The upper boom of a placing robot hangs on its elbow pin by a pair of plates, one on each side of the lower boom's head. Design that plate.

Datum: the pin's axis, z up along the upper boom, y to its front.
- Pin: 50 mm, with 0.05 mm of play in its holes. Its keeper plate is held by two M8 screws 48 mm apart, 32.5 mm above the axis.
- An encoder's read head is held by two M5 screws at y = -62 mm, z = ±12 mm, on one of the pair.
- The boom offers two steel plates to join: a base at z = 150 to 160 mm, with an edge from y = -136 to -25 mm, and a rib whose underside is at z = 403 mm.
- The elbow folds through 120 degrees.
- Load: 80 kN on the pair, at 200 bar in the fold cylinder. 20 a year.

Each plate takes 40 kN in its own plane, so flat 10 mm S355 is enough. It is cut by laser and welded to the boom. Neither leaves the pin's holes true enough for 0.05 mm of play, so they are cut at 48 mm and bored to 50 mm after welding, both plates in line.

Round the pin the eye has a 55 mm radius, which leaves 30 mm of steel beside the hole. The pin bears with 40,000 / (50 x 10) = 80 MPa, and the eye's net section sees 67 MPa.

From the eye the plate slants back and runs up to the rib at z = 403 mm, where it is 110 mm wide, passing the base's edge on the way. Two welds 250 mm apart take the bending as a couple. The back edge bulges out to y = -80 mm beside the eye, to give the read head a seat.

Both plates get the keeper's and the read head's holes, though each is used on one side only. One drawing then serves left and right.

The part in FreeCAD (millimetres):

```python
"""Elbow ear, drawn flat from the pin's axis: x here is the brief's y, y is its z, and the thickness runs along z."""

import math
import FreeCAD as App
import Part
from FreeCAD import Vector


def sin(degrees):
    return math.sin(math.radians(degrees))


def cos(degrees):
    return math.cos(math.radians(degrees))


SIDES = (1, -1)  # right, left
CLEAR = {3: 3.4, 4: 4.5, 5: 5.5, 6: 6.6, 8: 9, 10: 11, 12: 13.5, 16: 17.5}  # ISO 273 medium
PLATE = 10  # steel plate of chassis, forks and ribs
BIG_PIN = 50
KEEPER_W = 25
KEEPER_BITE = 5
KEEPER_PITCH = 48
READ_HEAD_SCREWS = [(-62, -12), (-62, 12)]
KNEE_CREASE = 150
SEAM_Z = 413
FRONT_RIB_Y = -25
EAR_R = 55
EAR_BACK = -135


def outline(*turns):
    """An outline drawn counter-clockwise like a belt: (x, y) is a corner, (x, y, r) a circle that it wraps."""
    turns = [(Vector(t[0], t[1], 0), t[2] if len(t) > 2 else 0) for t in turns]
    pairs = list(zip(turns, turns[1:] + turns[:1]))
    heads = [math.degrees(math.atan2((b - a).y, (b - a).x) + math.asin((p - q) / (b - a).Length)) for (a, p), (b, q) in pairs]

    def rim(centre, r, angle):
        return centre + Vector(sin(angle), -cos(angle), 0) * r

    edges = []
    for ((a, p), (b, q)), head, after in zip(pairs, heads, heads[1:] + heads[:1]):
        edges.append(Part.LineSegment(rim(a, p, head), rim(b, q, head)).toShape())
        if q:
            edges.append(Part.Arc(*(rim(b, q, head + (after - head) % 360 * f) for f in (0, 0.5, 1))).toShape())
    return Part.Face(Part.Wire(edges))


def holes(d, points):
    return [Part.makeCylinder(d / 2, PLATE + 2, Vector(x, y, -1)) for x, y in points]


def keeper_offset(d):
    return d / 2 - KEEPER_BITE + KEEPER_W / 2


def pin_eye(d, at=(0, 0), toward=-90):
    """A pin's hole, with the two M8 threads for its keeper on the side given."""
    offset = keeper_offset(d)
    threads = [(at[0] + offset * cos(toward) + s * KEEPER_PITCH / 2 * sin(toward), at[1] + offset * sin(toward) - s * KEEPER_PITCH / 2 * cos(toward)) for s in SIDES]
    return holes(d, [at]) + holes(8, threads)


def make_elbow_ear():
    profile = outline((0, 0, EAR_R), (FRONT_RIB_Y, SEAM_Z - PLATE), (EAR_BACK, SEAM_Z - PLATE), (EAR_BACK, KNEE_CREASE), (-80, -28))
    part = profile.extrude(Vector(0, 0, PLATE))
    return part.cut(pin_eye(BIG_PIN, toward=90) + holes(CLEAR[5], READ_HEAD_SCREWS))


result = make_elbow_ear()
Part.show(result)
```
